The part is the body of a sealed cold core that is frozen, then laid flat under a block of sample vials. Positions are from its centre.

- Each end takes a bonded aluminium cap: a plug 96.8 x 22.8 mm with R2.9 corners, 10 mm long, needing 0.1 mm of glue all round. Its flange is 99.3 x 25.3 mm, adds 2.5 mm to the length and rests on the end face.
- The vial block, 119 x 101 mm and 9.3 N loaded, rests on the top face, 13 mm above centre. It must not rock.
- The core lies in a cavity 122 x 106 mm, either way round.
- It holds 160 g of water gel and at least 25 cm³ of air. Hollows in the caps provide 31 cm³ of the total.
- Up to 4 W must pass from the top face into the gel, past the air above it.
- Freezing to -80 °C at any angle, with 0.07 MPa inside.
- 4,000 a year.

Air lies under the top face, so heat has to reach the gel through the walls. That means metal, and a constant section with 4,000 pieces a year suits a 6063 extrusion.

The section is 100 x 26 mm with 2 mm walls and two 1.6 mm webs. The webs carry heat down and tie the faces together: a 31 mm span sees about 8 MPa at 0.07 MPa, while an open box would dome by about 0.1 mm and let the block rock. At 100 mm long, plus flanges, the core fits the 106 mm cavity. With the caps' hollows there is room for 195 cm³, of which 35 is air.

Each end is milled to a seat 97 x 23 mm, 10.5 mm deep, leaving 1.5 mm of wall.

Frozen on its edge, the lower chambers would be full and could lock. So at one end the webs are milled back a further 22 mm, which joins the chambers where ice should form last. Web stubs of 0.5 mm keep the cutter off the faces. Freezing on edge remains to be tested.

The model, in FreeCAD:

```python
"""Core shell, centred on the origin: its length runs along Z, and the top face is at +Y."""

import FreeCAD as App
import Part
from FreeCAD import Vector

CORE_L, CORE_W, CORE_H, CORE_R = 105, 100, 26, 4.5
FLANGE = 2.5
SHELL_L = CORE_L - 2 * FLANGE
SHELL_WALL, WEB, CHAMBER_COUNT = 2, 1.6, 3
BORE_W, BORE_H = (CORE_W - 2 * SHELL_WALL + WEB) / CHAMBER_COUNT - WEB, CORE_H - 2 * SHELL_WALL
CHAMBERS = [(i - (CHAMBER_COUNT - 1) / 2) * (BORE_W + WEB) for i in range(CHAMBER_COUNT)]
SEAT_WALL, SEAT_DEPTH = 1.5, 10.5
CROSSWAY_L, WEB_STUB = 22, 0.5  # the webs end this far short of one seat; their stubs keep the cutter off the wall
SHELL = (CORE_W, CORE_H, CORE_R)
BORE = (BORE_W, BORE_H, CORE_R - SHELL_WALL)
CROSSWAY = (CORE_W - 2 * SHELL_WALL, BORE_H - 2 * WEB_STUB, CORE_R - SHELL_WALL)
SEAT = (CORE_W - 2 * SEAT_WALL, CORE_H - 2 * SEAT_WALL, CORE_R - SEAT_WALL)


def rounded_block(size, z_min, z_max, x=0):
    """A block centred on (x, 0), with its edges along Z rounded."""
    width, height, radius = size
    block = Part.makeBox(width, height, z_max - z_min, Vector(x - width / 2, -height / 2, z_min))
    return block.makeFillet(radius, [e for e in block.Edges if e.BoundBox.ZLength > 1])


END = SHELL_L / 2

shell = rounded_block(SHELL, -END, END)
# The webs between the chambers keep the faces flat and lead heat down into the gel
for x in CHAMBERS:
    shell = shell.cut(rounded_block(BORE, -END, END, x))
# A milled seat for each cap
shell = shell.cut(rounded_block(SEAT, END - SEAT_DEPTH, END))
shell = shell.cut(rounded_block(SEAT, -END, -END + SEAT_DEPTH))
# The crossway freezes last, so the lower chambers of a core that stands on its edge stay open to the air
shell = shell.cut(rounded_block(CROSSWAY, END - SEAT_DEPTH - CROSSWAY_L, END))

result = shell.removeSplitter()
Part.show(result)
```
